Two round steel tubes, each 50 mm outside and 48 mm inside, meet end to end in the corner post of a shelving unit, and this piece aligns them from within. It is fixed for good in the lower tube. The upper tube slides on by hand at the customer's home, at the same moment as a second one welded to it at 300 mm centres, and those centres may be 1 mm out. An M6 screw enters from the back, 40 mm above the seam, and runs into a square weld nut, 10 mm wide and 5 mm thick, inside this piece. The tubes carry the weight rim on rim, but the joint must hold about 135 N when the loaded unit is lifted by its top. We need 12,000 a year.

An E235 steel tube, 47 mm outside with a 1.5 mm wall, slides in the 48 mm bore with 1 mm of play. That just covers centres that are 1 mm out; in tighter tubes the lead-in and the spring of the long posts must make up the rest. The screw then pulls the upper bore against the back of the spigot and removes the play where it matters.

The piece is 93 mm long: 35 mm sits in the lower tube, where it is spot-welded along the back, and 58 mm stands above the seam. The top 3 mm is turned to a taper, 1 mm smaller in radius at its tip, as a lead-in, leaving 55 mm at full diameter to keep the posts in line.

A 7 mm hole in the back wall, 40 mm above the seam, clears the M6 screw. The nut is welded behind it, inside the 44 mm bore. The upper part is masked from powder, which would use up some of the play.

CAD program (CadQuery, mm):

```python
"""Spigot. Stands out of a lower post; the seam lies at z = 0."""

import cadquery as cq

POST_D = 50
POST_R = POST_D / 2
NUT_HOLE = 7
SPIGOT_D, SPIGOT_WALL = 47, 1.5
SPIGOT_UP, SPIGOT_DOWN, LOCK_RISE = 58, 35, 40  # from the seam
LEAD_L, LEAD_STEP = 3, 1  # the spigot's lead-in


def back_hole(diameter, z):
    """Cutter for a hole through the +y wall of a tube."""
    return cq.Workplane("XZ").center(0, z).circle(diameter / 2).extrude(-POST_R)


outer, inner = SPIGOT_D / 2, SPIGOT_D / 2 - SPIGOT_WALL
spigot = (
    cq.Workplane("XZ")
    .polyline([
        (inner, -SPIGOT_DOWN),
        (outer, -SPIGOT_DOWN),
        (outer, SPIGOT_UP - LEAD_L),
        (outer - LEAD_STEP, SPIGOT_UP),
        (inner, SPIGOT_UP),
    ])
    .close()
    .revolve(360, (0, 0, 0), (0, 1, 0))
    .cut(back_hole(NUT_HOLE, LOCK_RISE))
)

result = spigot
```
